This is the left half of a drone's upright tail fin, joined to a right half on the aircraft's centre plane. The datum is the tail tube's axis where the tail boom ends; sizes in mm, aft and up.

- Tail boom: 34 wide, from 25 below to 25 above.
- Tail tube: 16 across, ending 222 aft in a socket, 20 across, that starts at 202. The socket's 13 wide block ends at 262 and reaches 17 up.
- Fin spar: 6 across, upright at 256 aft, to 224 up.
- Tailplane: rests on top at 227 up, 218 aft, sloping 4 degrees down to the front, on a 13 wide mounting block.
- Rudder: hinge line 282 aft; hinges at 35, 112 and 185 up.
- Two servos, lying mostly in the right half, reach 7.7 and 1.6 into this one. Their leads go down to the socket.

Side load is 7 N for the whole fin. 300 a year.

Tube, spar, servos and leads all have to be buried, so the fin is split on its centre plane and every pocket opens there. A half then comes out of a two-part mould in bead foam without slides, and the parts are laid in before the halves are glued.

The foot carries on the tail boom's section and closes to a small blunt end behind the socket. Above it the leading edge sweeps back, and the top widens to give the tailplane a broad seat. It is cut at the tailplane's 4 degrees.

Bores have 0.2 mm of glue play across. The 7 N of side load goes from the foam into the spar, and through the socket to the tail tube. The mounting block's pocket narrows toward the top, so the foam itself holds the block down.

Hollows round the tube, and two cells with a 3.4 mm skin, take out foam where nothing is held. The rear edge stops 1.6 mm short of the rudder's hinge line.

The part in build123d (millimetres):

```python
"""Fin left.

x runs left from the centre plane, y aft and z up; the brief's datum lies at x = 0, y = 590, z = 33.
"""

import functools
import math
from build123d import *

PLAY = 0.2  # glue gap in plywood and foam, across
DRAFT = 1.5  # of the foam mouldings
BOOM_ROOM = (13, 12.5, 51, 33, 2.4, 2.4)
TAIL_TUBE, TAIL_TUBE_Y, TAIL_Z = (16, 14), (102, 812), 33  # outside, inside; from, to
FIN = [  # z, leading edge, half thickness
    (36, 664, 12), (70, 686, 12), (100, 705, 11.8), (166, 740, 11), (228, 772, 10.2), (246, 780, 11.5), (260, 784, 14.5), (266, 785.5, 15.5)]
FIN_FOOT = [(590, 17, 8, 58, 33, 2.4, 2.4), (660, 17.5, 8, 68, 33, 2.4, 2.4), (760, 17, 8, 64, 33, 2.6, 2.4),
            (830, 15.5, 10, 56, 33, 2.6, 2.4), (862, 11, 15, 46, 31, 2.4, 2.4), (880, 4, 24, 38, 31, 2, 2)]
FIN_POST = 6.5
RUDDER_Y = 872
RUDDER_HINGES = (68, 145, 218)
FIN_SPAR, FIN_SPAR_Y, FIN_SPAR_Z = (6, 4), 846, (30, 257)
FIN_ROOMS, FIN_SKIN = ((602, 688), (697, 782)), 3.4  # hollows round the tail tube
FIN_CELLS = [[(702, 73), (772, 73), (772, 113), (797, 113), (797, 236), (788, 236)], [(820, 150), (839, 128), (839, 238), (820, 238)]]
FIN_CAP, FIN_CAP_Y, FIN_WAY_Y = (13, 56, 16), 826, 827
SOCKET_D, SOCKET_W, SOCKET_Y, SOCKET_TOP = 20, 13, (792, 835, 852), 50  # between tail tube and fin spar
TAILPLANE_Z = 260
TAIL_RIGGING, TAIL_PIVOT = 4, 808  # degrees nose down about this y, so that the elevator stands neutral in cruise
ELEVATOR_SERVO, RUDDER_SERVO = (-22.5, 808, 150), (-4.5, 800, 100)  # where each arm turns
SERVO, SERVO_EARS, SERVO_AXIS, SERVO_DOWN = (22.8, 12.2, 22.7), (32.3, 2.5), 6.1, 30.15  # case's bottom under the arm's plane
SERVO_EAR_Z = -14.25
HINGE = (15, 12, 0.8)
HINGE_GAP = 1.6


def even(rows, count):
    """Rows at even steps, on curves that pass through the given ones and never overshoot them."""
    steps = [math.hypot(b[0] - a[0], max(abs(v - u) for u, v in zip(a[1:], b[1:]))) for a, b in zip(rows, rows[1:])]
    rates = [[(v - u) / h for u, v in zip(a, b)] for a, b, h in zip(rows, rows[1:], steps)]
    slopes = [rates[0], *([2 * p * q / (p + q) if p * q > 0 else 0 for p, q in zip(a, b)] for a, b in zip(rates, rates[1:])), rates[-1]]
    out = []
    for i in range(count):
        s, k = i * sum(steps) / (count - 1), 0
        while k < len(steps) - 1 and s > steps[k]:
            s, k = s - steps[k], k + 1
        t, h = s / steps[k], steps[k]
        out.append([(1 + 2 * t) * (1 - t) ** 2 * a + t * (1 - t) ** 2 * h * p + t * t * (3 - 2 * t) * b + t * t * (t - 1) * h * q
                    for a, b, p, q in zip(rows[k], rows[k + 1], slopes[k], slopes[k + 1])])
    return out


def oval(y, w, low, high, mid, n_low, n_high, side):
    """One side of a body's section, from keel to crown; both ends lean by the draft."""
    points = []
    for k in range(17):
        c, s = math.sin(k * math.pi / 16), -math.cos(k * math.pi / 16)
        n, h = (n_low, mid - low) if s < 0 else (n_high, high - mid)
        r = (abs(c) ** n + abs(s) ** n) ** (-1 / n)
        points.append(Vector(side * w * r * c * (0 < k < 16), y, mid + h * r * s))
    ways = [Vector(way * side, 0, math.tan(math.radians(DRAFT))) * (w * math.pi / 16) for way in (1, -1)]
    return Edge.make_spline(points, ways, parameters=list(range(17)), scale=False)


def hull(rows, count, whole=False):
    """A smooth body along y through the rows: its left half, or the whole of it."""
    return Solid.make_loft([Wire([oval(*r, 1), oval(*r, -1) if whole else Edge.make_line((0, r[0], r[2]), (0, r[0], r[3]))])
                            for r in even(rows, count)])


def block(x0, x1, y0, y1, z0, z1):
    return Solid.make_box(abs(x1 - x0), abs(y1 - y0), abs(z1 - z0), Plane((min(x0, x1), min(y0, y1), min(z0, z1))))


def rod(d, start, way, length):
    return Solid.make_cylinder(d / 2, length, Plane(start, z_dir=way))


def across(outline, x0, x1):
    """A side outline (y, z) drawn out from x0 to x1."""
    return Solid.extrude(Face(Wire.make_polygon([(x0, *p) for p in outline])), (x1 - x0, 0, 0))


def seat(origin, x_dir=(1, 0, 0), z_dir=(0, 0, 1)):
    return Plane(origin, x_dir, z_dir).location


X, Y, Z = Vector(1, 0, 0), Vector(0, 1, 0), Vector(0, 0, 1)


def servo_room(out):
    """A pocket for the servo in its own frame, open toward its side `out` (-1 or 1) in y."""
    mid, low, high = SERVO_AXIS - SERVO[0] / 2, -out * SERVO[1] / 2, out * 20
    return [block(mid - SERVO[0] / 2 - PLAY, SERVO_AXIS + PLAY, low, high, -SERVO_DOWN - PLAY, -3),
            block(mid - SERVO_EARS[0] / 2 - PLAY, mid + SERVO_EARS[0] / 2 + PLAY, low, high, SERVO_EAR_Z - PLAY, SERVO_EAR_Z + SERVO_EARS[1] + PLAY),
            block(-14, 14, low, high, -6, 5)]


def fin_section(z, front, half):
    rear = RUDDER_Y - HINGE_GAP
    at = lambda s, x: Vector(x, front + s * (rear - front), z)
    flank = Edge.make_bezier(at(0, 0), at(0.002, 0.85 * half), at(0.25, 1.2 * half), at(0.65, 1.12 * half), at(1, FIN_POST))
    return Wire([flank, Edge.make_line(at(1, FIN_POST), at(1, 0)), Edge.make_line(at(1, 0), at(0, 0))])


ELEVATOR_SERVO_SEAT, RUDDER_SERVO_SEAT = seat(ELEVATOR_SERVO, -Z, -X), seat(RUDDER_SERVO, Y, Z)
TAIL_AT = Pos(0, TAIL_PIVOT, TAILPLANE_Z) * Rot(TAIL_RIGGING, 0, 0) * Pos(0, -TAIL_PIVOT, 0)


def fin_cap_block(grow=0.0):
    y0, y1, low = FIN_CAP_Y - FIN_CAP[1] / 2 - grow, FIN_CAP_Y + FIN_CAP[1] / 2 + grow, -FIN_CAP[2] - grow
    return across([(y0, low), (y1, low), (y1 - 3, 9 * grow), (y0 + 3, 9 * grow)], -FIN_CAP[0] / 2 - grow, FIN_CAP[0] / 2 + grow).moved(TAIL_AT)


@functools.cache
def fin_skin():
    with BuildPart() as skin:
        add(Solid.make_loft([fin_section(*row) for row in even(FIN, 20)]))
        split(bisect_by=Plane(TAIL_AT), keep=Keep.BOTTOM)
        add(hull(FIN_FOOT, 16))
    return skin.part


def fin_way():
    """For the two servos' leads."""
    (_, ey, ez), (_, ry, rz) = ELEVATOR_SERVO, RUDDER_SERVO
    return across([(FIN_WAY_Y - 6, 45), (FIN_WAY_Y + 5, 45), (FIN_WAY_Y + 5, ez - 32), (ey + 5, ez - 16), (ey + 5, ez - 5), (ey - 5, ez - 5), (ey - 5, ez - 22),
                   (FIN_WAY_Y - 5, ez - 38), (FIN_WAY_Y - 5, rz - 21), (ry + 5, rz - 21), (ry + 5, rz - 31), (FIN_WAY_Y - 12, rz - 31)], -1, 4.5)


@functools.cache
def fin_half():
    g = PLAY / 2
    with BuildPart() as cells:
        add([across(outline, -1, 20) for outline in FIN_CELLS])
        add(fin_skin().moved(Pos(-FIN_SKIN, 0, 0)), mode=Mode.INTERSECT)
    with BuildPart() as fin:
        add(fin_skin())
        for cut in (
            cells.part,
            [hull([(y, *BOOM_ROOM) for y in ends], 2) for ends in FIN_ROOMS],
            rod(TAIL_TUBE[0] + PLAY, (0, FIN_FOOT[0][0] - 1, TAIL_Z), Y, SOCKET_Y[0] - FIN_FOOT[0][0] + 2),
            rod(SOCKET_D + PLAY, (0, SOCKET_Y[0] - g, TAIL_Z), Y, SOCKET_Y[1] - SOCKET_Y[0] + PLAY),
            block(-1, SOCKET_W / 2 + g, TAIL_TUBE_Y[1] + 3 - g, SOCKET_Y[2] + g, TAIL_Z - 7 - g, SOCKET_TOP + g),
            rod(FIN_SPAR[0] + PLAY, (0, FIN_SPAR_Y, TAIL_Z), Z, FIN_SPAR_Z[1] - TAIL_Z),
            fin_cap_block(g),
            [block(-1, HINGE[2] / 2, RUDDER_Y - HINGE[1] - PLAY, RUDDER_Y, z - HINGE[0] / 2 - PLAY, z + HINGE[0] / 2 + PLAY) for z in RUDDER_HINGES],
            fin_way(),
            *(room.moved(RUDDER_SERVO_SEAT) for room in servo_room(1)),
        ):
            add(cut, mode=Mode.SUBTRACT)
    return fin.part


def elevator_servo_room():
    mid = SERVO_AXIS - SERVO[0] / 2
    return [block(mid - length / 2 - PLAY, mid + length / 2 + PLAY, -SERVO[1] / 2 - PLAY / 2, SERVO[1] / 2 + PLAY / 2, low, 0).moved(ELEVATOR_SERVO_SEAT)
            for length, low in ((SERVO[0], -SERVO_DOWN), (SERVO_EARS[0], SERVO_EAR_Z))]


with BuildPart() as fin:
    add(fin_half())
    add(elevator_servo_room()[0], mode=Mode.SUBTRACT)

result = fin.part
```
